- This ring separates the two terminals of a variable vacuum capacitor and is part of its vacuum wall.
- Datum: its lower end. A copper foil ring, 75.6 inside and 85.4 outside, is joined vacuum-tight to each end; the two foils are 26 apart.
- On each foil stands the edge of a copper housing, 76.7 inside and 79.4 outside. It must have solid support beneath it.
- Voltage: 4.5 kV peak at 13.56 MHz, with at least 24 mm of surface path outside.
- It may add at most 4 pF between the terminals, as the whole capacitor must tune down to 12 pF.
- Load: 1 bar from outside, which also presses the housings together with 0.101 × 4,780 mm² = 480 N.
- Room: 95 across outside; the electrodes inside are 56.5 across.
- Joined near 800 °C, baked near 400 °C, then in room air with a surface below 110 °C.
- Quantity: 2,000 a year, one in each capacitor.

Alumina insulates at radio frequency, holds vacuum and stands the furnace. The ring is slip cast, turned while green and fired. Its ends are then ground flat and metallised, so that the foils can be brazed on.

The ring is 86 across and 26 high. That leaves 25.4 mm of straight surface between the small end chamfers, against the 24 asked.

The bore is the main choice. At 75 all the way, the section would be 1,391 mm², and with a permittivity of 9.5 the ring alone would add 8.85e-12 × 9.5 × 0.00139 / 0.026 = 4.5 pF. I open the bore to 80 between the ends, which leaves a 3 mm wall. I estimate that this takes off about 1 pF, to be tested.

The opening can't run right through, because the housings' edges would then stand over nothing. The bore stays at 75 for 2 mm at each end, then slopes out at 45° into a rounded corner.

Strength does not limit the thin wall: the air puts 0.101 × 43 / 3 = 1.4 MPa round it, and 0.101 × 5,809 / 782 = 0.75 MPa along it, as it presses on the whole 86 circle: on the housings and on the ring's ends outside their edges.

The model, in build123d:

```python
"""Insulator. Hollow between its two sealing ends: its wall gives a third of the least capacitance."""

from build123d import *

INSULATOR_D, INSULATOR_H, INSULATOR_CHAMFER = 86, 26, 0.3
INSULATOR_BORE, HOLLOW_D, HOLLOW_LAND = 75, 80, 2
height = INSULATOR_H

bore, hollow = INSULATOR_BORE / 2, HOLLOW_D / 2
foot, head, slope = (height - INSULATOR_H) / 2 + HOLLOW_LAND, (height + INSULATOR_H) / 2 - HOLLOW_LAND, hollow - bore
with BuildPart() as part:
    with BuildSketch():
        Circle(INSULATOR_D / 2)
        Circle(INSULATOR_BORE / 2, mode=Mode.SUBTRACT)
    extrude(amount=height)
    chamfer(part.edges().filter_by(GeomType.CIRCLE), INSULATOR_CHAMFER)
    with BuildSketch(Plane.XZ) as section:
        Polygon((bore, foot), (hollow, foot + slope), (hollow, head - slope), (bore, head), align=None)
        fillet(section.vertices().group_by(Axis.X)[-1], slope)
    revolve(axis=Axis.Z, mode=Mode.SUBTRACT)

result = part.part
```
